Top and long sides of a ceiling fan filter unit, otherwise open. Datum: outer top face's centre; x across, y along, z up; mm.

Outside: 567 wide, 1175 long. Gasket seats join below at z −157, from x ±266.5 outward.
Centre: a 380 wheel goes in, then an inlet cone, flat from diameter 405 to 459, eight M4 on 430.
Ribs, 54 wide, under y ±278 and ±470.
End panel flanges: last 24, bringing a handle's 300 N, up or along y. Clamp screws, M4, slide in endways to x ±180, y ±578.5.
Sides: floor rims, z −112 to −93, near the ends −111 to −87; motor support, M5 at y 0 and ±45, z −102.
Handles: M6 at x ±47, y ±545.
Control box: M4 at x −212, −84, y 310, 426. Under it: M4 (−110, 434), M3 (−180, 370), (−140, 370), a 16 gland (−152, 423), three M4 earth studs.

Outside wiped with alcohol. 2,000 a year.

Top and sides are one sheet of 304, 0.91 mm thick, laser cut and folded four times. That leaves no long seam to weld and grind. Bare stainless has no paint for alcohol to attack, and the earth studs can bond to it.

- Lips turn in 20 mm along the lower edges. They stiffen the sides and give the gasket seats a flat lap for spot welds.
- The opening is 396 mm. The 380 mm wheel passes with 8 mm all round, and the cone's flat ring still lands on sheet.
- An M4 thread cut in this sheet would have 0.91 / 0.7 = 1.3 turns, so the cone and box screws get pressed-in clinch nuts.
- Open slots, 4.5 mm wide, let the clamp screws slide in.
- Each end panel takes 13 rivets of 3.2 mm. A 300 N pull, shared evenly, is 23 N each, or 23 / (3.2 x 0.91) = 8 MPa on the hole's edge.

CAD program (build123d, mm):

```python
"""Housing."""

from build123d import *

SHEET, BEND_R = 0.91, 1
HEAVY = 1.52
RIVET_HOLE = 3.4
CLEAR = {3: 3.4, 4: 4.5, 5: 5.5, 6: 6.6}
CLINCH_HOLE = {3: 4.2, 4: 5.4, 5: 6.4, 6: 8.7}
LENGTH = 1175
BODY_W = 567
DEPTH = 157
END_FLANGE = 24
LIP = 20
END_RIVET_Y = LENGTH / 2 - 9
END_RIVETS_X, CLAMPS_X = (-270, -90, 0, 90, 270), (-180, 180)
END_RIVETS_Z = [-12 - 46 * k for k in range(4)]
RIBS_Y, RIB_ROWS = (-470, -278, 278, 470), 41
RIB_RIVETS_X = [134.5 * k for k in range(-2, 3)]
OPENING_D = 396
DECK_RIVET_Z = -102
DECK_RIVETS_Y = [80 + 71 * k for k in range(5)] + [-74 - 56 * k for k in range(4)]
SUPPORT_SCREWS_Y = (-45, 0, 45)
RIM_RIVET_Y, RIM_RIVET_Z = 528, -95
VENT_Y = 549
VENT_PITCH = 16
VENT_ROW = 14
CONE_PCD = 430
CONE_SCREWS = 8
HANDLE_Y = 545
HANDLE_PITCH = 94
BOX_X = -148
BOX_Y = 368
BOX_W = 110
BOX_SCREWS = [(x * (BOX_W / 2 + 9), y * 58) for x in (-1, 1) for y in (-1, 1)]
BLOCK_AT = (BOX_X - 12, BOX_Y + 2)
BLOCK_SCREWS_X = (-20, 20)
CAPACITOR_AT, GLAND_D = (BOX_X + 38, BOX_Y + 66), 16
STUDS_AT = [(BOX_X - 18, BOX_Y - 56), (BOX_X - 42, BOX_Y + 60), (BOX_X + 24, BOX_Y - 56)]
STUD_D = 4
LEAD_X = -9.5 * VENT_PITCH
GLAND_AT = (LEAD_X, VENT_Y - 9 * VENT_ROW)
CLAMP_PLAY = 1.5


def twice(places):
    """The places, and the same half a turn round the fan."""
    return [Rot(0, 0, turn) * place for turn in (0, 180) for place in places]


def ring_of(pcd, count, z=0, start=0):
    return [Rot(0, 0, start + 360 * k / count) * Pos(pcd / 2, 0, z) for k in range(count)]


def on_side(y, z):
    return Pos(-BODY_W / 2, y, z) * Rot(0, -90, 0)


end_rivets = twice([Pos(x, END_RIVET_Y) for x in END_RIVETS_X] + [on_side(y, z) for y in (-END_RIVET_Y, END_RIVET_Y) for z in END_RIVETS_Z])
rib_rivets = [Pos(x, y) for rib in RIBS_Y for y in (rib - RIB_ROWS / 2, rib + RIB_ROWS / 2) for x in RIB_RIVETS_X]
deck_rivets = twice([on_side(y, DECK_RIVET_Z) for y in DECK_RIVETS_Y])
rim_rivets = twice([on_side(y, RIM_RIVET_Z) for y in (-RIM_RIVET_Y, RIM_RIVET_Y)])
support_screws = twice([on_side(y, DECK_RIVET_Z) for y in SUPPORT_SCREWS_Y])
cone_screws = ring_of(CONE_PCD, CONE_SCREWS, SHEET)
box_screws = [Pos(BOX_X + x, BOX_Y + y, SHEET) for x, y in BOX_SCREWS]
handle_feet = twice([Pos(side * HANDLE_PITCH / 2, HANDLE_Y) for side in (-1, 1)])
block_feet = [Pos(*BLOCK_AT) * Pos(x, 0) for x in BLOCK_SCREWS_X]
clamp_places = twice([Pos(x, 0) for x in CLAMPS_X])
clamp_screws = [place * Pos(0, END_RIVET_Y) for place in clamp_places]


def band(points, t, radius):
    """The section of a sheet whose middle follows the points."""
    with BuildSketch() as section:
        with BuildLine():
            FilletPolyline(*points, radius=radius)
        trace(line_width=t)
    return section.sketch


def folded(plane, points, length, t=SHEET, r=BEND_R):
    """A strip folded along the points, half its length to each side of the plane."""
    with BuildPart() as strip:
        with BuildSketch(plane):
            add(band(points, t, r + t / 2))
        extrude(amount=length / 2, both=True)
    return strip.part


def both_sides(*points):
    return [(-u, v) for u, v in reversed(points)] + list(points)


def pierce(places, d):
    """Holes through the sheets that lie at these places."""
    with Locations(*places):
        Cylinder(d / 2, 4 * HEAVY, mode=Mode.SUBTRACT)


def clamp_slots():
    with BuildPart() as slots:
        with BuildSketch(), Locations(*clamp_screws), Locations((0, END_FLANGE / 2 - CLAMP_PLAY)):
            SlotCenterToCenter(END_FLANGE, CLEAR[4], rotation=90)
        extrude(amount=-3 * SHEET)
    return slots.part


x, z = (BODY_W - SHEET) / 2, SHEET / 2 - DEPTH
with BuildPart() as housing:
    add(folded(Plane.XZ, both_sides((x, -SHEET / 2), (x, z), (BODY_W / 2 - LIP, z)), LENGTH))
    pierce([Pos()], OPENING_D)
    pierce(rib_rivets + deck_rivets + rim_rivets + end_rivets, RIVET_HOLE)
    add(clamp_slots(), mode=Mode.SUBTRACT)
    pierce(support_screws, CLEAR[5])
    pierce(cone_screws + box_screws + [CAPACITOR_AT], CLINCH_HOLE[4])
    pierce(handle_feet, CLEAR[6])
    pierce(block_feet, CLINCH_HOLE[3])
    pierce(STUDS_AT, CLEAR[STUD_D])
    pierce([GLAND_AT], GLAND_D + 0.5)

result = housing.part
```
